Two drive tubes run one inside the other through a robot's arm, each with a belt pulley at its rear end. The cap closes the outer tube's end and steadies the inner tube in a ball bearing.
- Datum: the outer tube's rear end face.
- Outer tube: 45 outside with two flats 42 apart, bore 37.5 for the first 16. Its pulley ends level with the datum.
- Inner tube: 30 outside, running right through. It is held lengthwise elsewhere.
- Bearing: 6906, 30 × 47 × 9, C3, pressed on the inner tube.
- The next pulley turns at another speed and starts 13 behind the datum.
- Belt pull on the bearing: up to 1.5 kN; up to 6,400 rpm between the tubes.
- Dry, closed belt room.
- 400 a year.

Only 13 mm is free behind the tube, and the bearing takes 9 of it. The cap therefore ends 12 behind the datum and holds itself inside the tube, by a spigot 14 long pressed in with 0.02. At the flats the tube's wall is only 2.25, so a heavier press would swell it. The spigot's 32 bore clears the inner tube by 1 all round.

The collar is 56 across, which leaves 4.5 round the bearing. The 47 seat has no shoulder, and its floor lies 0.5 clear of the ring. The inner tube has no shoulder here either, so the bearing is pressed in by both rings until it is flush with the cap's end. Pushed on to the floor, its inner ring would rub there. No shoulder preloads it endwise. With both rings pressed, the seat takes only 0.01 of interference, or the bearing would lose its clearance.

It is turned from C45. Spigot and seat are then ground in line, because any error between them would shake the inner tube. A grinding wheel can't cut a sharp corner between spigot and collar, and the tube's mouth has no chamfer to clear what would be left there, so the collar wouldn't bed on the tube. The spigot therefore has a relief groove at the collar, 2 wide and 0.3 deep. With the lead-in at its tip, that leaves 11 of its length to grip.

CAD program (FreeCAD, mm):

```python
"""A4 tube cap."""

import FreeCAD as App
import Part
from FreeCAD import Vector

TIGHT = 0.02  # interference of a press fit

BEARING = {"6903": (17, 30, 7), "6906": (30, 47, 9)}  # ISO 15: bore, outside, width
TUBE_CAP = {"A4": ("6906", 56, 47), "A5": ("6903", 38, 27)}  # in the dry belt room each tube ends in a cap with a sealed ball bearing: bearing, outside, shoulder; A4's has none, so nothing loads its bearing endwise
CAP_FLOOR, CAP_RELIEF, CAP_SPIGOT = 3, 0.5, 14
CAP_GROOVE = (0.3, 2)  # depth and width; at the collar the grinding wheel runs out in it, and it clears the tube's sharp mouth

DRIVE_SHAFT = {"A4": (37.5, 16), "A5": (23.5, 16)}  # diameter and depth, ground for the cap at the rear


def turned(profile):
    """Revolves corners (radius, z) about the Z axis."""
    points = [Vector(radius, 0, z) for radius, z in profile]
    face = Part.Face(Part.makePolygon(points + points[:1]))
    return face.revolve(Vector(0, 0, 0), Vector(0, 0, 1), 360)


def cap_profiles(axis):
    """Outside and bore of a tube's cap, from its spigot; the tube ends at z = 0."""
    bearing, d, shoulder = TUBE_CAP[axis]
    shaft, seat, width = BEARING[bearing]
    spigot, end, way, floor = (DRIVE_SHAFT[axis][0] + TIGHT) / 2, CAP_FLOOR + width, shaft / 2 + 1, CAP_FLOOR - CAP_RELIEF
    deep, wide = CAP_GROOVE
    outside = [(spigot - 0.5, -CAP_SPIGOT), (spigot, 1 - CAP_SPIGOT), (spigot, -wide), (spigot - deep, -wide), (spigot - deep, 0), (d / 2, 0), (d / 2, end - 0.5), (d / 2 - 0.5, end)]
    ledge = [(shoulder / 2, CAP_FLOOR), (seat / 2, CAP_FLOOR)] * (shoulder < seat)
    return outside, [(way, -CAP_SPIGOT), (way, floor), (shoulder / 2, floor), *ledge, (seat / 2, end - 0.5), (seat / 2 + 0.5, end)]


axis = "A4"

outside, bore = cap_profiles(axis)

result = turned(outside + bore[::-1])
Part.show(result)
```
